Two copper leads bring heating current into a vacuum furnace through an insulating plate. Each needs a part that closes its O-ring's room from outside. Depths and heights are from the plate's outer face.

- Lead: 16 mm, carrying 1,600 A at 2.3 kHz.
- Plate: laminate, with a 20.7 mm bore to 19 mm depth, threaded M24 x 1.5 over the first 10.5 mm.
- O-ring: 16 x 3 mm, at the bottom of that bore.
- Nut: M16 x 1.5, 8 mm thick. It bears on this part and draws a collar on the lead against the plate's inner face. The lead's thread starts at 8 mm height; the cable's union begins at 24 mm.
- Guard: leaves a 37 mm bore up to 12 mm height.
- Pressure: vacuum, or argon at 20 kPa over the atmosphere.
- Quantity: 40 a year, two per furnace.

The gland forms a closed ring round a single lead at 2.3 kHz. Carbon steel would heat up there, so it is brass, turned and threaded from bar. It lies on the air side of the O-ring, so its zinc never meets the vacuum.

The hexagon stops on the plate, which fixes how deep the nose goes whatever the torque. The nose reaches 15.2 mm in and leaves the O-ring 3.8 mm. The ring's section of 7.1 mm² then fills 79% of 2.35 x 3.8 = 8.9 mm²: it is held, but has room to swell.

The hexagon also passes the nut's clamping force to the plate. At 10 mm high, it puts the nut on the lead's thread and leaves 6 mm before the union. Its 30 mm flats measure 34.6 mm over the corners, which clears the guard's 37 mm bore. The 16.2 mm hole slides over the lead.

CAD program (OpenSCAD, mm):

```openscad
// Electrode gland. Its nose shuts the O-ring's room.

$fn = 96;

M24_FINE = [24, 1.5];
FEED_PLATE_T = 30;
ELECTRODE_D = 16;
STUFFING_D = 20.7;
STUFFING_Z = 11;
GLAND_FLATS = 30;
GLAND_THREAD = 8;
ELECTRODE_HOLE = ELECTRODE_D + 0.2;
GLAND_H = 10;

// The profile from a shoulder over the relief and the thread to its chamfered tip.
function threaded_end(size, shoulder, tip) =
    let (
        d = size[0],
        pitch = size[1],
        root = d / 2 - 0.7 * pitch,
        out = pitch * sign(tip - shoulder)
    )
    [
        [root, shoulder],
        [root, shoulder + 2 * out],
        [d / 2, shoulder + 2 * out],
        [d / 2, tip - 0.7 * out],
        [root, tip],
        [0, tip]
    ];

module hexagon(flats, h) {
    linear_extrude(height = h)
        circle(r = flats / 2 / cos(30), $fn = 6);
}

module gland() {
    nose = FEED_PLATE_T - STUFFING_Z - 3.8;

    difference() {
        union() {
            rotate_extrude()
                polygon(concat([[0, 0]], threaded_end(M24_FINE, 0, -GLAND_THREAD)));
            translate([0, 0, -nose])
                cylinder(d = STUFFING_D - 0.2, h = nose);
            hexagon(GLAND_FLATS, GLAND_H);
        }
        translate([0, 0, -20])
            cylinder(d = ELECTRODE_HOLE, h = 40);
    }
}

gland();
```
